- Job: the foot of a 25 kN screw jack. It joins the gear housing to two pivot pins.
- Datum: the ram's axis where it meets the housing's underside. X points to the worm's side, Y to the back.
- Housing: four M8 threads at X -50 and 82, Y ±57.
- Below the housing hangs a cover, 90 mm square and 10 mm thick, its corners turned to 114 mm diameter about the axis. Its four screw heads (13 mm, 8 high) sit on a 100 mm circle at 45°.
- A 38 mm lock nut turns on the axis. The screw tip reaches 24 mm below the datum and must be guarded.
- A drain plug at X 32 is reached from below.
- Pins: 20 mm, in pairs along X or along Y, both lines crossing the axis.
- Load: 25 kN up or down, shared by two pins.
- Dusty hall; 300 a year.

Everything under the housing has to sink into this piece while pins enter from four sides, so depth decides it. I mill it from 45 mm S355 plate, 180 x 160 mm.

The pin bores are 20 mm, 30 mm deep, at half thickness. With the pins along X, the one nearer the axis carries the most, about 14 kN over 29 mm of plain bore, or 24 MPa. The bores end 50 mm or more from the axis, so a 92 mm square well, 11 mm deep, fits between them and clears the cover by 1 mm all round.

Four 15 mm pockets take the cover's screw heads. The lock nut gets a blind 42 mm pocket that leaves an 18 mm floor, 3 mm under the screw tip, so nobody can touch it from below. A 15 mm through hole reaches the drain plug. The four housing screws go in from below with their heads sunk 12 mm.

CAD program (FreeCAD, mm):

```python
"""Base plate. The origin is on the ram's axis at the plate's underside, 45 mm below the brief's datum; Z points up to the housing."""

from math import cos, radians, sin

import FreeCAD as App
import Part
from FreeCAD import Vector

LEAD_IN = 1
CLEAR = {6: 6.6, 8: 9}
HEAD_ROOM = 15
BASE_W, BASE_T, BASE_CORNER = 160, 45, 9
BASE_END = 100  # under the worm's side
PIVOT_D, PIVOT_DEPTH = 20, 30  # H7 for pivot pins
WELL_W, WELL_R, WELL_DEPTH, HEAD_DEPTH, SINK_DEPTH = 92, 10.5, 11, 20, 12  # room for the bottom cover between the pivot bores
NUT_ROOM_D, NUT_ROOM_Z, DRAIN_ROOM_D = 42, 18, 15  # a blind pocket guards the turning lock nut
TOP_HOLES = [(x, y) for x in (-50, 82) for y in (-57, 57)]
COLLAR_CIRCLE = 100
DRAIN_X = 32
DIAGONALS = range(45, 360, 90)


def polar(r, angle):
    return r * cos(radians(angle)), r * sin(radians(angle))


BOTTOM_HOLES = [polar(COLLAR_CIRCLE / 2, a) for a in DIAGONALS]


def radial(r, angle, z):
    """A place at radius r whose z points away from the axis and whose x lies along it."""
    turn = App.Placement(Vector(0, 0, 0), App.Rotation(Vector(0, 0, 1), angle))
    return turn * App.Placement(Vector(r, 0, z), App.Rotation(Vector(0, 1, 0), 90))


PIVOTS = [radial(BASE_END if a == 0 else BASE_W / 2, a, BASE_T / 2) for a in range(0, 360, 90)]


def barrel(d, z0, z1, x=0, y=0):
    return Part.makeCylinder(d / 2, z1 - z0, Vector(x, y, z0))


def upright_edges(shape):
    return [e for e in shape.Edges if e.BoundBox.ZLength > 1]


plate = Part.makeBox(BASE_W / 2 + BASE_END, BASE_W, BASE_T, Vector(-BASE_W / 2, -BASE_W / 2, 0))
plate = plate.makeChamfer(BASE_CORNER, upright_edges(plate))

well = Part.makeBox(WELL_W, WELL_W, WELL_DEPTH, Vector(-WELL_W / 2, -WELL_W / 2, BASE_T - WELL_DEPTH))
well = well.makeFillet(WELL_R, upright_edges(well))
plate = plate.cut(well)

bores = [barrel(NUT_ROOM_D, NUT_ROOM_Z, BASE_T), barrel(DRAIN_ROOM_D, 0, BASE_T, DRAIN_X)]
for x, y in BOTTOM_HOLES:
    bores.append(barrel(HEAD_ROOM, BASE_T - HEAD_DEPTH, BASE_T, x, y))
for x, y in TOP_HOLES:
    bores.append(barrel(CLEAR[8], 0, BASE_T, x, y))
    bores.append(barrel(HEAD_ROOM, 0, SINK_DEPTH, x, y))
for bore in bores:
    plate = plate.cut(bore)

pivot = barrel(PIVOT_D, -PIVOT_DEPTH, 0)
lead_in = Part.makeCone(PIVOT_D / 2, PIVOT_D / 2 + LEAD_IN, LEAD_IN, Vector(0, 0, -LEAD_IN))
pivot = pivot.fuse(lead_in)
for place in PIVOTS:
    plate = plate.cut(pivot.transformed(place.toMatrix()))

result = plate.removeSplitter()
Part.show(result)
```
